Design the barrel of an electric linear actuator, 400 a year. Datum: its front joint face.

Head and rear block each enter with a 69.95 mm spigot, 7 long, with an O-ring. Four M8 rods on a 64 mm square clamp the stack with 25 kN. Inside, an 83 mm long, 58 mm thick carrier travels 154 mm between two stops, one ending 6 mm behind the front joint, the other starting 10 mm ahead of the rear joint. Its four diagonal pads, 9.9 mm wide and 40 long with tops at 33.45 mm radius, must hold it against 22 N·m and 1.24 kN sideways.

A grease nozzle must reach the carrier from above at 74.5, 142 and 209.5 mm; M6 plugs on 11 mm copper rings close these places. An M12 x 1.5 hose fitting, 17 mm across, goes in the far side at 30 mm. Customers may add 4 mm travel switches, 20 mm above the axis in the near side, where the carrier's one magnet passes. Grease inside, IP65, 90 °C.

The length adds up from the stops: 6 + 83 + 154 + 10 = 253 mm. The same section is wanted all along it, so I extrude 6063 and saw it. An 80 mm square holds the 60 mm bore, four 9 mm rod holes and a C-slot in the left and right faces. Switches work only in the near one, which the magnet passes.

The pads run in four ways, 10 mm wide and 33.5 mm to the top, which gives 0.05 mm at each face. An extrusion isn't true enough for that, so the die must leave stock in the ways, and they are broached in line with the end seats; the model shows them finished. The torque puts about 170 N on each flank, under 2 MPa; two pad tops can take the side force at under 3.

The 70 mm end seats are 7.5 mm deep for 7 mm spigots, so the joint closes on its faces, and they have a lead-in for the O-ring. Under the shallow outside grooves 4 mm of wall is left there. The ports get flat spots 1.3 mm deep, below those 1 mm grooves, so the rings seal. Hard anodising gives the pads a wearing surface.

The model, in CadQuery:

```python
"""Tube. Z points to the rear from the front joint face; Y is up and +X is the far side."""

import cadquery as cq

CLEARANCE = {3: 3.4, 4: 4.5, 5: 5.5, 6: 6.6, 8: 9}
LEAD_IN, LEAD_IN_L = 0.8, 1.7    # 25 degrees, where an O-ring enters a bore
TUBE_L = 253
TUBE_W, TUBE_R = 80, 3
FLUTE_R, FLUTE_DEPTH = 2, 1      # the shallow lengthwise grooves
FLUTE_SEAT = FLUTE_R - FLUTE_DEPTH
SPOT_DEPTH = FLUTE_DEPTH + 0.3   # sealing faces lie below the grooves that run into them
TUBE_FLUTE_PITCH, TOP_FLUTES, SIDE_FLUTES = 14, 5, 3
TUBE_BORE, TUBE_PILOT, TUBE_PILOT_L = 60, 70, 7.5
WAY_W, WAY_TOP, WAY_R, WAY_TURN = 10, 33.5, 0.5, 45     # four guide ways in the bore, broached true to the end seats
SLOT_AT, SLOT_W, SLOT_D, SLOT_DEPTH = 20, 3.2, 4.4, 3   # C-slot for 4 mm travel switches
TIE_D = 8
TIE_SQUARE = 64
PORT_D = 6
PORT_FIRST = 74.5
PORT_PITCH = 67.5
PORT_SPOT_D = 12
PORTS = [PORT_FIRST + k * PORT_PITCH for k in range(3)]
VENT_AT = 30
VENT_D = 12
VENT_SPOT_D = 18


def row(count, pitch):
    return [(k - (count - 1) / 2) * pitch for k in range(count)]


def way_pair(turn):
    """Two opposite guide ways."""
    return (
        cq.Workplane("XY")
        .rect(2 * WAY_TOP, WAY_W)
        .extrude(TUBE_L)
        .edges("|Z")
        .fillet(WAY_R)
        .rotate((0, 0, 0), (0, 0, 1), turn)
    )


def seat(mouth, way):
    """The pilot bore at one end, with the O-ring's lead-in at its mouth; way points into the tube."""
    r = TUBE_PILOT / 2
    return (
        cq.Workplane("XZ")
        .polyline([
            (0, mouth),
            (r + LEAD_IN, mouth),
            (r, mouth + way * LEAD_IN_L),
            (r, mouth + way * TUBE_PILOT_L),
            (0, mouth + way * TUBE_PILOT_L),
        ])
        .close()
        .revolve(360, (0, 0), (0, 1))
    )


TUBE_WALL = (TUBE_W - TUBE_BORE) / 2

tube = cq.Workplane("XY").rect(TUBE_W, TUBE_W).extrude(TUBE_L).edges("|Z").fillet(TUBE_R)

for side in (1, -1):
    skin = side * (TUBE_W / 2 + FLUTE_SEAT)
    flutes = (
        cq.Workplane("XY")
        .pushPoints(
            [(x, skin) for x in row(TOP_FLUTES, TUBE_FLUTE_PITCH)]
            + [(skin, y) for y in row(SIDE_FLUTES, TUBE_FLUTE_PITCH)]
        )
        .circle(FLUTE_R)
        .extrude(TUBE_L)
    )
    slot = (
        cq.Workplane("XY")
        .center(side * (TUBE_W / 2 - SLOT_DEPTH), SLOT_AT)
        .circle(SLOT_D / 2)
        .extrude(TUBE_L)
    )
    mouth = (
        cq.Workplane("XY")
        .center(side * TUBE_W / 2, SLOT_AT)
        .rect(2 * SLOT_DEPTH, SLOT_W)
        .extrude(TUBE_L)
    )
    tube = tube.cut(flutes).cut(slot).cut(mouth)

tube = tube.cut(cq.Workplane("XY").circle(TUBE_BORE / 2).extrude(TUBE_L))
for turn in (WAY_TURN, -WAY_TURN):
    tube = tube.cut(way_pair(turn))

tie_holes = (
    cq.Workplane("XY")
    .rarray(TIE_SQUARE, TIE_SQUARE, 2, 2)
    .circle(CLEARANCE[TIE_D] / 2)
    .extrude(TUBE_L)
)
tube = tube.cut(tie_holes).cut(seat(0, 1)).cut(seat(TUBE_L, -1))

tube = (
    tube
    .copyWorkplane(cq.Workplane("ZX", origin=(0, TUBE_W / 2, 0)))
    .pushPoints([(z, 0) for z in PORTS])
    .cboreHole(PORT_D, PORT_SPOT_D, SPOT_DEPTH, TUBE_WALL + 1)
    .copyWorkplane(cq.Workplane("YZ", origin=(TUBE_W / 2, 0, 0)))
    .pushPoints([(0, VENT_AT)])
    .cboreHole(VENT_D, VENT_SPOT_D, SPOT_DEPTH, TUBE_WALL + 1)
)

result = tube
```
